This part carries a motor encoder's glass code disc and turns with the shaft. The shaft's rear end face is the datum: ahead of it the shaft is an 8 mm f7 stub (7.98 mm) for 15.5 mm, then 12 mm thick; a 2 mm cross pin 13.5 mm ahead stands out to 5.8 mm from the axis on one side, and the end has an M4 thread 8.5 mm deep. Two 12 × 21 × 5 bearings, whose inner rings are 14.9 mm over the shoulder, lie from 11.7 to 6.7 mm ahead and from 4.7 ahead to 0.3 mm behind. The disc (35 × 1, 12.06 mm bore) starts 2.3 mm behind, with a 1.5 mm ring magnet of the same bore on it, and a board with a 14 mm hole surrounds the part further back. A cover closes the space 14.7 mm behind. It runs at 4,500 rpm, near 120 °C; 6,000 a year.

Run-out of the disc is an angle error: the 0.06 mm of play in its bore could leave it 0.03 mm off centre, which is 0.12° at its track's radius of 14.5 mm. So the disc is centred by its track, with the hub turning in its bearings, as it is bonded. Journal and bore are turned in one chucking, so that the bearings run true to the shaft. Stainless 303 machines well, needs no plating that would spoil the fits, and is barely magnetic beside the ring magnet.

The hub is a sleeve 24 mm long with an 8 mm bore, 15 mm deep, whose floor sits on the shaft's end. An M4 × 16 screw through the rear pulls it down and reaches 7 mm into the shaft. A slot 2.05 mm wide and 3 mm deep drops over the cross pin, so the hub returns to the same angle after service.

The journal is 11.97 mm, which leaves a film for bonding the bearings. Behind them a step of 14.4 mm touches the inner ring only. Then a 20 mm flange gives the disc a flat seat at 2.3 mm. The 12 mm rear end passes through disc and magnet, and through the board with 1 mm all round.

The model, in build123d:

```python
"""Encoder hub, along Z, which points to the rear.

z = 0 is the hub's front end, 15 mm ahead of the shaft's rear end face; the slot for the pin is on the +Y side.
A name that ends in _AT is a station behind the motor's mounting face, where the shaft ends at 217.
"""

import math
from build123d import *

LEAD_IN = 0.5  # chamfer of spigots, seats and shaft ends
CLEAR = {2: 2.2, 2.5: 2.8, 3: 3.4, 4: 4.5, 5: 5.5}  # clearance holes
BASE_AT = 196
ENCODER_BEARING = (12, 21, 5)  # 6801
GLUE = 0.03
STUB_D = 8
SHAFT_END_AT = 217
TAB_BOSS = 8
TETHER_T, TETHER_AT = 0.3, BASE_AT + TAB_BOSS
TETHER_GAP = 1  # between the encoder's body, which holds the bearings, and the spring plate ahead of it
ENCODER_AT = TETHER_AT + TETHER_T + TETHER_GAP
BEARING_STEP = 2
CHAMBER_Z = 2 * ENCODER_BEARING[2] + BEARING_STEP
QUILL_AT, QUILL_L, QUILL_FLANGE_D, QUILL_SLOT_W, QUILL_SLOT_L = 202, 24, 20, 2.05, 3  # the hollow hub
CODE_AT = 219.3


def seat(d, mouth, floor, lead=LEAD_IN):
    """Contour of a bore or of a shaft's seat (negative lead), from its chamfered mouth inward."""
    return [(d / 2 + lead, mouth), (d / 2, mouth + math.copysign(lead, floor - mouth)), (d / 2, floor)]


def half_section(points):
    with BuildSketch(Plane.XZ) as sketch:
        Polygon(*points, align=None)
    return sketch.sketch


QUILL_SHOULDER, QUILL_SEAT = ENCODER_AT + CHAMBER_Z - QUILL_AT, CODE_AT - QUILL_AT
QUILL_FRONT = [*seat(ENCODER_BEARING[0] - GLUE, 0, QUILL_SHOULDER, -LEAD_IN), (7.2, QUILL_SHOULDER), (7.2, QUILL_SHOULDER + 0.5),
               (QUILL_FLANGE_D / 2, QUILL_SHOULDER + 0.5), (QUILL_FLANGE_D / 2, QUILL_SEAT)]
QUILL_REAR = seat(ENCODER_BEARING[0], QUILL_L, QUILL_SEAT, -LEAD_IN)
QUILL_BORE = seat(STUB_D, 0, SHAFT_END_AT - QUILL_AT)

with BuildPart() as part:
    revolve(half_section([*QUILL_FRONT, *reversed(QUILL_REAR), (CLEAR[4] / 2, QUILL_L), (CLEAR[4] / 2, QUILL_BORE[-1][1]), *reversed(QUILL_BORE)]), Axis.Z)
    Box(QUILL_SLOT_W, STUB_D, QUILL_SLOT_L, align=(Align.CENTER, Align.MIN, Align.MIN), mode=Mode.SUBTRACT)

result = part.part
```
